Users tighten the loop of a chain wrench by pulling the chain's loose end with a finger, and this part gives them something to pull. It hangs on the last pair of inner links, whose bushes share one axis, taken here as datum: bore 3.36 mm, two strands 10.24 mm apart, 18.6 mm over their outermost plates, which reach 4.1 mm beyond the axis. It must swing freely, and must also stop the chain from running out through an opening 24.5 mm wide, even if someone squeezes it. It can only be fitted after the chain has been threaded. Hands and chain are oily, vans are damp, and 20,000 are wanted a year.

A bow of wire does both jobs in one piece. I bend it from 1.8 mm stainless spring steel 301, which needs no plating, and tumble it smooth. The bow is 30.8 mm wide outside, 6 mm more than the opening.

Its ends turn inward through the bushes and stop 0.2 mm short of the middle on each side. Squeezed in line, they butt after 0.4 mm. The thickness of the wire matters here, as a bow of 1.6 mm wire can still be narrowed to slip through: it has 1.76 mm of play in the bores, so the ends can pass each other, and side by side they take only 3.2 mm of the 3.36 mm bore. In 1.8 mm wire, two ends need 3.6 mm and cannot share a bore, so the bow gives way by 2.3 mm at most and stays over 28 mm wide. It is sprung open for fitting and then closed. The corners have an inside radius of 1.8 mm, one wire thickness, so that they bend without cracking. The round of the bow is centred 7 mm beyond the bushes, which leaves more than 16 mm between plates and wire for a finger.

The model, in OpenSCAD:

```openscad
/* Pull ring. */

$fn = 96;

RING_D = 1.8; // too thick for both ends to share a bush's 3.36 bore, so they pass each other by 1.9 at most, between the strands
RING_R = 14.5;
RING_L = 7;
RING_BEND = 2.7;
RING_END = RING_R - 0.2; // closed after fitting, its ends stand 0.4 apart, between the two strands

// stations along an arc in the XZ plane: [centre x, centre z, radius, angle]
function arc(x, z, r, start, end, steps) =
    [for (i = [0 : steps]) [x, z, r, start + (end - start) * i / steps]];

path = concat(
    [[RING_BEND, RING_R - RING_END, RING_BEND, 180]],
    arc(RING_BEND, RING_R - RING_BEND, RING_BEND, 180, 90, $fn / 4),
    arc(RING_L, 0, RING_R, 90, -90, $fn),
    arc(RING_BEND, RING_BEND - RING_R, RING_BEND, -90, -180, $fn / 4),
    [[RING_BEND, RING_END - RING_R, RING_BEND, -180]]
);

// round wire of diameter d, swept through the stations
module wire(path, d) {
    n = $fn;
    last = len(path) - 1;

    points = [
        for (s = path, i = [0 : n - 1])
            let (t = 360 * i / n, r = s[2] + d / 2 * cos(t))
            [s[0] + r * cos(s[3]), d / 2 * sin(t), s[1] + r * sin(s[3])]
    ];
    sides = [
        for (k = [0 : last - 1], i = [0 : n - 1])
            let (j = (i + 1) % n)
            [k * n + i, k * n + j, (k + 1) * n + j, (k + 1) * n + i]
    ];
    ends = [
        [for (i = [n - 1 : -1 : 0]) i],
        [for (i = [0 : n - 1]) last * n + i]
    ];

    polyhedron(points = points, faces = concat(sides, ends), convexity = 4);
}

wire(path, RING_D);
```
